In a spin coater, this part leads air from the wafer chuck through a trap jar, past a pressure sensor, and through a valve and check valve to the house vacuum, up to 85 kPa below atmosphere; separately, it passes nitrogen inward to a flow switch. It covers a 90 × 56 mm window in the rear wall, with M5 clearance holes 102 mm apart at mid-height, and a separator's edge 63 mm from its centre. Inside sit a G1/8 hose fitting, the G1/8 switch (19 mm hexagon), the G1/4 sensor (22 mm hexagon) and a flanged valve, 30 mm wide, with ports 12 mm apart and M4 screws at 22 mm; outside, two G1/8 connections for 4 mm bores, and below hang an M5 × 0.5 dip tube and the jar (M30 × 1.5, 27.8 mm neck with a 2 mm O-ring, 36 mm flange); 200 a year.

Piped separately, these units would need a hose and two joints between each pair, and each joint can leak vacuum. One milled block of 6061, 116 × 40 × 64 mm, replaces them with straight drillings.

Air enters at the hose fitting and goes down the dip tube into the jar. It leaves through a second hole 8.4 mm away and rises to a gallery. That gallery is a single 8.8 mm drilling, 86 mm long, which meets jar, sensor and valve and is closed by one plug. From the valve a 4 mm bore runs straight to the check valve; nitrogen has its own.

The jar sets the thickness. Its O-ring seat is 31 mm wide, which squeezes the ring 20%, and its 36 mm flange must clear the wall; in 40 mm it does so by 3 mm. Sensor and flow switch are 28 mm apart, so their hexagons pass each other with 4 mm to spare.

The part in CadQuery (millimetres):

```python
"""Manifold. The origin is the middle of its lower edge at the wall, 32 mm below the window's centre; y points out of the cabinet, z up, and the separator lies toward -x."""

import cadquery as cq

PORT_HOLE = 4
M4 = (4, 0.7, 12, 3.3, 15)
M5 = (5, 0.8, 15, 4.2, 18)
M5_FINE = (5, 0.5, 9, 4.5, 14.5)
M30_FINE = (30, 1.5, 16.5, 28.5, 20)
G18 = (9.73, 0.907, 9, 8.8, 11)
G14 = (13.157, 1.337, 14, 11.8, 17)
BORE_LEAD = 0.8
MANIFOLD = (116, 40, 64)
MANIFOLD_PITCH = 102
JAR_X, JAR_Y, JAR_SPREAD, JAR_SEAT = 32, 21, 4.2, (31, 4)
TRAP_PORT_Z, GALLERY_Z, SENSOR_X, PURGE_Z, VALVE_X, VALVE_PORTS, VALVE_PITCH = 32, 45, 4, 17, -28, 12, 22
VALVE_Z = GALLERY_Z - VALVE_PORTS / 2
GALLERY_Y, GALLERY_L = JAR_Y + JAR_SPREAD, MANIFOLD[0] / 2 - VALVE_X
OUTER_PORTS = [(VALVE_X, GALLERY_Z - VALVE_PORTS), (SENSOR_X, PURGE_Z)]  # vacuum, purge
INNER_PORTS = [(JAR_X, TRAP_PORT_Z, G18, JAR_Y - JAR_SPREAD), (SENSOR_X, GALLERY_Z, G14, GALLERY_Y), (VALVE_X, GALLERY_Z, None, GALLERY_Y),
               (*OUTER_PORTS[0], None, MANIFOLD[1]), (*OUTER_PORTS[1], G18, MANIFOLD[1])]  # trap, sensor, valve in, valve out, purge


def tapped(place, d, pitch, deep, core, drilled):
    """The cutter for a tapped hole down from a workplane."""
    return place.circle(d / 2).extrude(-deep).union(place.circle(core / 2).extrude(-drilled))


def pair(pitch, at=(0, 0)):
    return [(at[0] + s * pitch / 2, at[1]) for s in (-1, 1)]


def facing(x, y, z, way):
    return cq.Workplane(cq.Plane(origin=(x, y, z), normal=way))


VALVE_SCREWS, MANIFOLD_SCREWS = pair(VALVE_PITCH, (VALVE_X, VALVE_Z)), pair(MANIFOLD_PITCH, (0, MANIFOLD[2] / 2))

inward, outward = (0, -1, 0), (0, 1, 0)
manifold = (
    cq.Workplane("XY")
    .box(*MANIFOLD, centered=(True, False, False))
    .copyWorkplane(facing(JAR_X, JAR_Y, 0, (0, 0, -1)))
    .cskHole(JAR_SEAT[0], JAR_SEAT[0] + BORE_LEAD, 60, depth=JAR_SEAT[1])
    .cut(tapped(facing(JAR_X, JAR_Y, 0, (0, 0, -1)), *M30_FINE))
    .cut(tapped(facing(JAR_X, JAR_Y - JAR_SPREAD, M30_FINE[4], (0, 0, -1)), *M5_FINE))  # dip tube
    .cut(cq.Workplane("XY", origin=(JAR_X, GALLERY_Y, 0)).circle(PORT_HOLE / 2).extrude(GALLERY_Z))
    .cut(tapped(facing(MANIFOLD[0] / 2, GALLERY_Y, GALLERY_Z, (1, 0, 0)), *G18[:4], GALLERY_L))
)
for x, z, thread, deep in INNER_PORTS:
    manifold = manifold.cut(facing(x, 0, z, inward).circle(PORT_HOLE / 2).extrude(-deep))
    if thread:
        manifold = manifold.cut(tapped(facing(x, 0, z, inward), *thread))
for x, z in OUTER_PORTS:
    manifold = manifold.cut(tapped(facing(x, MANIFOLD[1], z, outward), *G18))
for thread, places in ((M4, VALVE_SCREWS), (M5, MANIFOLD_SCREWS)):
    for x, z in places:
        manifold = manifold.cut(tapped(facing(x, 0, z, inward), *thread))

result = manifold
```
